Two motors lie in an open bay on a robot's forearm, and they need a cover against grinding dust and splashes (IP54). Take the motors' mounting wall as datum, measure back from it, and take heights from the bay's rear seat.

The bay is 162 mm wide. Its seat is level at height 0 from 184 to 170 mm back, climbs to 73 mm at 16 mm back, and runs level to the wall. The wall is 100 mm high. M3 threads lie 179 mm back at ±70 mm, and 8 mm back at ±76.5 mm on the high part. The motors fill the bay to height 94 mm, 68 mm either side of the middle, and reach 120 mm back.

Foam strips, 3 mm thick, lie on the seat and on the wall, and should be squeezed to 2 mm. The cover comes off for motor service. We make 400 arms a year.

The cover follows a stepped rim, needs stops for the foam and screws in four odd places. Moulding gives all that in one piece, so it is ABS with 3 mm walls. The tool is not costed at 400 a year.

It is a box 163 mm wide, open below and at the front, and its top stands 115 mm above the rear seat. That leaves 18 mm over most of the motors' length. The rim keeps 2 mm from the seat and the front edge 2 mm from the wall.

Under each screw a 2 mm boss touches the seat, so tightening cannot crush the foam further. All four feet are 4 mm thick. The rear two are in a lip. The front two sit in corner pockets, because there the walls stand right over the screws.

The walls have 0.7° of draft. The edges of the open front lean 3.5°, as the mould's halves shut on each other there. Inner corners are rounded, and the top's front is bevelled.

CAD program (FreeCAD, mm):

```python
"""Forearm cover. The motors' wall stands at x = 372, and back is toward -x. Up is -y, from the rear seat at y = -70; z runs across, from the bay's middle."""

import math
import FreeCAD as App
import Part
from FreeCAD import Vector

X, Y, Z = Vector(1, 0, 0), Vector(0, 1, 0), Vector(0, 0, 1)
DRAFT = 1.1
COVER_WALL = 3
COVER_FILLET, ROOT_FILLET = COVER_WALL / 2, COVER_WALL / 4  # in the covers' corners: between walls, and at ribs and screw seats
CUP_DRAFT = 0.7
SHUT_OFF = 3.5  # the lean of a cover's window, where the mould's halves shut on each other
COVER_FOOT = 4
FOAM_GAP = 2
CLEARANCE = {3: 3.4, 4: 4.5, 5: 5.5, 6: 6.6, 8: 9, 10: 11}
BAY_HALF = 81
BAY_RIM = [(188, -72), (202, -72), (356, -145), (374, -145)]  # x, y of the cover's rim
MOTOR_WALL = 372
BAY_COVER_REAR, BAY_COVER_TOP, BAY_COVER_BEVEL = 198, -185, 350


def rod(at, out, d, length, draft):
    """A cylinder from a point along out; with draft it narrows."""
    far = d / 2 - length * math.tan(math.radians(draft))
    return Part.makeCone(d / 2, far, length, at, out)


def pad(at, out, long, wide, height, radius=3, draft=8):
    """A raised, round-cornered pad."""
    foot = radius + height * math.tan(math.radians(draft))  # the corners' radius at the bottom
    x, y = long / 2 - radius, wide / 2 - radius  # the corners' centres
    lengthwise = Part.Face(Part.makePolygon([
        Vector(-x - foot, -y, -height), Vector(x + foot, -y, -height),
        Vector(x + radius, -y, 0), Vector(-x - radius, -y, 0), Vector(-x - foot, -y, -height)]))
    crosswise = Part.Face(Part.makePolygon([
        Vector(-x, -y - foot, -height), Vector(-x, y + foot, -height),
        Vector(-x, y + radius, 0), Vector(-x, -y - radius, 0), Vector(-x, -y - foot, -height)]))
    parts = [crosswise.extrude(Vector(2 * x, 0, 0))]
    for i, (sx, sy) in enumerate(((1, 1), (-1, 1), (-1, -1), (1, -1))):
        corner = Part.makeCone(foot, radius, height, Vector(0, 0, -height), Z, 90)
        corner.rotate(Vector(0, 0, 0), Z, 90 * i)
        corner.translate(Vector(sx * x, sy * y, 0))
        parts.append(corner)
    solid = lengthwise.extrude(Vector(0, 2 * y, 0)).multiFuse(parts).removeSplitter()
    solid.Placement = App.Placement(at, App.Rotation(Z, out))
    return solid


def half_space(at, out):
    """A block large enough to cut off all that lies beyond a plane."""
    block = Part.makeBox(400, 400, 400, Vector(-200, -200, 0))
    block.Placement = App.Placement(at, App.Rotation(Z, out))
    return block


def new_edges(shape, *sources):
    """The edges where the sources' faces meet each other."""
    old = Part.Compound([e for source in sources for e in source.Edges])
    found = []
    for e in shape.Edges:
        middle = e.valueAt((e.FirstParameter + e.LastParameter) / 2)
        if Part.Vertex(middle).distToShape(old)[0] > 0.01:
            found.append(e)
    return found


BAY_COVER_THREAD = 3
BAY_COVER_TAPS = [Vector(x, y + FOAM_GAP, s * z) for x, y, z in ((BAY_RIM[0][0] + 5, BAY_RIM[0][1], 70), (BAY_RIM[2][0] + 8, BAY_RIM[2][1], BAY_HALF - 4.5)) for s in (-1, 1)]


def cover_pins(spots, stop=0):
    """The screw holes through a cover's feet."""
    return [rod(spot, -Y, CLEARANCE[BAY_COVER_THREAD] + 0.2, COVER_FOOT + stop, DRAFT) for spot in spots]


def cover_stops(spots):
    """Bosses under a cover's feet, which limit its gasket's squeeze to a third"""
    return [rod(spot - Y * FOAM_GAP, Y, 2 * BAY_COVER_THREAD + 0.5, FOAM_GAP, DRAFT) for spot in spots]


def beyond_bay_rim():
    """All that lies on the forearm's side of the bay's rim."""
    points = [(140, BAY_RIM[0][1]), *BAY_RIM[1:3], (420, BAY_RIM[3][1]), (420, -30), (140, -30)]
    outline = Part.makePolygon([Vector(x, y, -130) for x, y in [*points, points[0]]])
    return Part.Face(outline).extrude(Vector(0, 0, 260))


def forearm_cover_form(wall=0):
    rim, front = BAY_RIM[0][1], MOTOR_WALL + (8 if wall else 0.1 - FOAM_GAP)
    lean = SHUT_OFF if wall else CUP_DRAFT  # the pockets' inner faces are the edges of the open front
    rear, top, half = BAY_COVER_REAR + wall, BAY_COVER_TOP + wall, BAY_HALF + 0.5 - wall
    inset = (rim + 1 - top) * math.tan(math.radians(0.7))
    form = Part.makeWedge(rear + inset, top, -half + inset, -half, rear,
                          420 - inset, rim + 1, half - inset, half, 420)
    bevel = App.Rotation(Z, 38).multVec(-Y)
    form = form.cut(half_space(Vector(BAY_COVER_BEVEL, BAY_COVER_TOP, 0) - bevel * wall, bevel))
    form = form.makeFillet(9 - wall, [e for e in form.Edges if e.CenterOfMass.y < rim and e.CenterOfMass.x < 410])
    form = form.cut(half_space(Vector(front, BAY_RIM[3][1], 0), App.Rotation(Z, -lean).multVec(X)))
    for spot in BAY_COVER_TAPS[2:]:  # pockets for the front screws
        corner = spot + Vector(10, 5 if wall else -FOAM_GAP - COVER_FOOT, math.copysign(10, spot.z))
        pocket = pad(corner, Y, 27 + 1.4 * wall, 27 + 1.4 * wall, 50, 3.5 + 0.7 * wall, draft=lean)
        if not wall:
            pocket = pocket.makeFillet(ROOT_FILLET, [e for e in pocket.Edges if e.CenterOfMass.y > corner.y - 0.01])
        cut = form.cut(pocket)
        if wall:
            edges = [e for e in new_edges(cut, form, pocket) if e.CenterOfMass.y < corner.y - 1 and e.CenterOfMass.x < front - 3]
            cut = cut.makeFillet(ROOT_FILLET, edges)
        form = cut
    if not wall:
        lip = pad(Vector(BAY_RIM[0][0] + 9, rim - COVER_FOOT, 0), -Y, 18, 2 * BAY_HALF - 4, COVER_FOOT + 1, draft=DRAFT)  # lip for the rear screws
        joined = form.fuse(lip).removeSplitter()
        edges = [e for e in new_edges(joined, form, lip) if abs(e.CenterOfMass.y - (rim - COVER_FOOT)) < 0.01]
        form = joined.makeFillet(COVER_FILLET, edges)
    return form


cover = forearm_cover_form()
cover = cover.cut(forearm_cover_form(COVER_WALL))
cover = cover.cut(beyond_bay_rim())
cover = cover.multiFuse(cover_stops(BAY_COVER_TAPS)).removeSplitter()
for pin in cover_pins(BAY_COVER_TAPS, FOAM_GAP):
    cover = cover.cut(pin)

result = cover.removeSplitter()
Part.show(result)
```
